- A side of a welding table's box that also serves as a clamping face.
- Datum: middle of its upper edge, which is welded under a 12 mm top, 1500 mm long.
- Inner face: 12 mm end walls butt against it, flush with its ends. Ribs 6 mm thick meet it at -425, -25 and 425 mm, down to 160 mm.
- Near both ends, leg-bearing plates lie between 161 and 181 mm down, with a 6 mm fillet weld beneath them.
- Clamping bolts: 28.00 to 28.05 mm holes, 12 mm grip, 2 mm x 45° seat behind, 20 mm clear round each axis. Rows 100 mm apart, the first 50 mm below the table's surface, in line with the top's holes at 0, ±100 to ±700 mm.
- Half-pitch positions are wanted too.
- Loads: 10 kN spread along it, 500 N side push.
- Carries welding current; spatter.
- 800 a year.

Grip sets the 12 mm thickness. The height follows from what hangs on the inside: the bearing plate ends 181 mm down and its fillet needs 6 mm more, so the wall is 188 mm high.

The two rows at full pitch lie 38 and 138 mm below the upper edge, with 15 holes each. A middle row of 14 is shifted by 50 mm. That gives the half-pitch positions and keeps neighbouring axes 71 mm apart; straight above each other they would be 50 mm. The ribs fall 25 mm from the nearest axes in every row.

It is laser cut from 15 mm S355, welded into the box, then faced and bored there, because a laser-cut hole won't hold 0.05 mm and welding would move it anyway. Bores are chamfered 2 mm on both faces. The outer face's lower edge and ends get 1 mm. It stays bare, with a film of oil.

The model, in CadQuery:

```python
"""Long wall, lying on its inner face.

The origin is the middle of that face, 94 mm below the upper edge; +Y points up in the table, +Z outwards.
"""

import cadquery as cq

LENGTH = 1500
HEIGHT = 880
BOX_H = 200
PLATE = 12  # top and walls as faced; one quick bolt grips in all five faces
BORE, PITCH, ROWS = 28, 100, 15  # weld table system 28, light series: its bolts are made for 12 mm plate
BORE_CHAMFER = 2  # the inner one seats a quick bolt's balls
RIM_CHAMFER = 1  # on edges that a hand meets
WALL_H = BOX_H - PLATE
UNDER_Z = HEIGHT - PLATE
WALL_Z = UNDER_Z - WALL_H / 2
MID_ROW_Z = HEIGHT - BOX_H / 2
GRID = [(i - (ROWS - 1) / 2) * PITCH for i in range(ROWS)]
LINES = [at + PITCH / 2 for at in GRID[:-1]]
WALL_ROWS = [[(x, MID_ROW_Z - WALL_Z + row * PITCH / 2) for x in (GRID if row else LINES)] for row in (-1, 0, 1)]


def bored_plate(length, width, rows):
    return (
        cq.Workplane("XY")
        .rect(length, width)
        .pushPoints([at for row in rows for at in row])
        .circle(BORE / 2)
        .extrude(PLATE)
        .edges("%CIRCLE")
        .chamfer(BORE_CHAMFER)
    )


wall = (
    bored_plate(LENGTH, WALL_H, WALL_ROWS)
    .faces(">Z")
    .edges("<Y or <X or >X")
    .chamfer(RIM_CHAMFER)
)

result = wall
```
